In the nose of a floor-cleaning robot, a pair of upright pieces takes the castor's load up to the battery tray and the platform, and holds the front shafts of the brush deck's links; 300 are needed a year. With y from the robot's front, z from the floor and x from its centreline, the castor plate's top is at z 132 and ends at y 218, the tray's underside is at z 178, the rear face of the lidar's shroud, which stands between these two, at y 103, the rear face of the wall behind the battery at y 204, and the platform's underside at z 337, while the 10 mm shafts lie at y 224, z 171 and 241, and the links' bushes end at x 61. The castor brings up to 1,500 N to the pair, and a deck caught on a sill loads each piece with about 1,600 N at the lower shaft and 1,050 N at the upper, all in spray and detergent.

Four faces have to be joined and two shafts held in one plane, so a flat plate does it: 3 mm S235, laser cut, welded along its edges and powder coated. It is L-shaped. A band 46 high fills the space between castor plate and tray, and a strip 36 wide climbs behind the wall to the platform.

The castor's half load stands on a 114 mm edge: 750 / (114 × 3) = 2.2 MPa. The shaft holes decide more: 1,600 / (10 × 3) = 53 MPa, still far below the steel's 235. They are 10.3 wide, so the shafts slide in, and their centres lie 16 from the rear edge.

The inner face stands at x 61.5, which leaves 0.5 beside the bushes. Being flat, one blank serves both sides.

The model, in CadQuery:

```python
"""Nose web. Takes the castor's load up to the battery tray and the nose wall, and carries the deck's links."""

import math
import cadquery as cq

SHEET = 3
PLATE = 4
DECK_Z = 340  # top of the platform
BAY_Y = (16, 201)
BAY_Z = 181
CASTOR_H = 128
NOSE_Z = CASTOR_H + PLATE  # top of the castor plate
LINK = 70
EAR_X = 61.5
SHAFT_D = 10
LIFT = 42
ROLLER_Y = 325
DECK_UP = 18
DECK_PIVOT_Y = -31
DECK_PIVOT_Z = (150, 220)

DECK_TILT = math.asin((DECK_UP - LIFT / 2) / LINK)
PIVOTS = [
    (ROLLER_Y + DECK_PIVOT_Y - LINK * math.cos(DECK_TILT), DECK_UP + z - LINK * math.sin(DECK_TILT))
    for z in DECK_PIVOT_Z
]

wall, rear = BAY_Y[1] + SHEET, PIVOTS[0][0] + 16
web = (
    cq.Workplane("YZ", origin=(EAR_X, 0, 0))
    .polyline([
        (104, NOSE_Z),
        (218, NOSE_Z),
        (rear, 160),
        (rear, DECK_Z - SHEET),
        (wall, DECK_Z - SHEET),
        (wall, BAY_Z - SHEET),
        (104, BAY_Z - SHEET),
    ])
    .close()
    .pushPoints(PIVOTS)
    .circle((SHAFT_D + 0.3) / 2)
    .extrude(SHEET)
)

result = web
```
